This shaft turns a shear lever's 63 degree swing into 13.2 mm of slide travel against 5,400 N, which with friction takes an estimated 98 N m, 250,000 times in ten years, greased; we need 1,000 a year. Measured from the front bush's flange face, two 20 mm bushes lie 1.5 to 16.5 and 18.5 to 33.5 mm behind, the rear flange face is at 35 mm, each flange carries a 2 mm thrust ring, and the lever's hub, 25 mm thick with a 16 mm square hole and an M8 end screw, must hold a disc spring at 1.5 mm against the rear ring. A module 2, 20 degree rack lies 2.6 to 27.6 mm in front, its pitch line 13 mm to the right of the axis, in a 33 mm bore; the shaft enters from the front, and at rest a rack gap faces it while the lever leans 18 degrees left.

Travel and swing fix the pitch radius: 13.2 mm over 63 degrees is 12 mm, or 12 teeth of module 2. So few teeth would be undercut, so the profile is shifted by 1 mm, which also meets the rack's 13 mm. The root is 21 mm across, just outside the 20 mm journal; ten teeth would bring it down to 17 mm.

The pinion overhangs its bearings by about 24 mm, which bends the journal to 5,750 x 24 / (0.098 x 20³) = 176 MPa before friction. Twist is worst in the square, roughly 98,000 / (0.2 x 16³) = 120 MPa.

I turn the shaft from 16MnCr5, mill the square, hob the teeth, case harden all but the square, and grind the journal. An undercut beside the pinion lets the wheel run out.

The square's corners are turned to 18.5 mm so that it passes through the bushes. The journal ends 40.5 mm behind the pinion: 35 for the bushes, 4 for the rings and 1.5 for the spring. The square is set at 18 degrees to the teeth for the lever's lean.

CAD program (CadQuery, mm):

```python
"""Pinion shaft, as it stands with the lever at rest.

z = 0 is the pinion's front face, 27 mm in front of the front bush's flange face; +z points to the rear, +x to the left and +y up.
"""

from math import acos, cos, pi, radians, sin, tan
import cadquery as cq

PITCH = {3: 0.5, 4: 0.7, 5: 0.8, 6: 1, 8: 1.25}
TAP_DEEP, DRILL_DEEP = 11.5, 14  # defaults; the shaft's M8 hole gives its own depths
BOSS_X = 75
SPOT_X = 43
PLAY = 0.04
MODULE, TEETH, SHIFT, PRESSURE, BACKLASH, PINION_W = 2, 12, 0.5, 20, 0.06, 25
PITCH_R, TOOTH = MODULE * TEETH / 2, pi * MODULE
TIP_R, ROOT_R = PITCH_R + (1 + SHIFT) * MODULE, PITCH_R - (1.25 - SHIFT) * MODULE
SHAFT_D, SHAFT_FIT, SQUARE, SQUARE_ROUND, SHAFT_TAP = 20, 0.03, 16, 18.5, 18  # journal 20 f7
BUSH_WALL = 1.5
SHIM_T = 2
UNDERCUT_D = 19.5
UNDERCUT_W = 1.5
DISC_H = 1.5
PINION_X = SPOT_X - BUSH_WALL - SHIM_T - PINION_W
LEAN = 18
BLOCK_T = 25
BLOCK_X = BOSS_X + BUSH_WALL + SHIM_T + DISC_H
SQUARE_AT = BLOCK_X - PINION_X
SHAFT_L = SQUARE_AT + BLOCK_T - 0.5


def tapped(d, deep=TAP_DEEP, drilled=DRILL_DEEP):
    """The room of a blind tapped hole, down from z = 0."""
    core = (d - PITCH[d]) / 2
    return (
        cq.Workplane("XZ")
        .polyline([(0, 0), (0, -drilled - 0.6 * core), (core, -drilled), (core, -deep), (d / 2, -deep), (d / 2, 0)])
        .close()
        .revolve(360, (0, 0, 0), (0, 1, 0))
    )


def tooth_gap():
    """One gap of the pinion, about +x."""
    alpha = radians(PRESSURE)
    base = PITCH_R * cos(alpha)
    at_base = (TOOTH / 2 - 2 * SHIFT * MODULE * tan(alpha) + BACKLASH) / (2 * PITCH_R) - tan(alpha) + alpha
    radii = [base + (TIP_R + 0.3 - base) * (k / 6) ** 2 for k in range(7)]
    angles = [at_base + tan(acos(base / r)) - acos(base / r) for r in radii]
    flank = [(r * cos(a), r * sin(a)) for r, a in zip(radii, angles)]
    mirrored = [(x, -y) for x, y in flank]
    return (
        cq.Workplane("XY")
        .moveTo(*mirrored[0])
        .threePointArc((ROOT_R, 0), flank[0])
        .spline(flank[1:], includeCurrent=True)
        .lineTo(TIP_R + 1, 0)
        .lineTo(*mirrored[-1])
        .spline(mirrored[-2::-1], includeCurrent=True)
        .wire()
        .extrude(PINION_W)
    )


def make_ring(outer, inner, length):
    return cq.Workplane("XY").circle(outer / 2).circle(inner / 2).extrude(length)


gap = tooth_gap()
pinion = cq.Workplane("XY").circle(TIP_R).extrude(PINION_W)
for k in range(TEETH):
    pinion = pinion.cut(gap.rotate((0, 0, 0), (0, 0, 1), (k + 0.5) * 360 / TEETH))

journal = (
    cq.Workplane("XY")
    .circle((SHAFT_D - SHAFT_FIT) / 2)
    .extrude(SQUARE_AT)
    .faces(">Z")
    .edges()
    .chamfer(0.4)
)

end = cq.Workplane("XY", origin=(0, 0, SQUARE_AT))
square = (
    end.rect(SQUARE - PLAY, SQUARE - PLAY)
    .extrude(SHAFT_L - SQUARE_AT)
    .intersect(end.circle(SQUARE_ROUND / 2).extrude(SHAFT_L - SQUARE_AT))
    .rotate((0, 0, 0), (0, 0, 1), -LEAN)
)

result = (
    pinion.union(journal)
    .cut(make_ring(SHAFT_D, UNDERCUT_D, UNDERCUT_W).translate((0, 0, PINION_W)))
    .union(square)
    .cut(tapped(8, SHAFT_TAP, SHAFT_TAP + 4).translate((0, 0, SHAFT_L)))
)
```
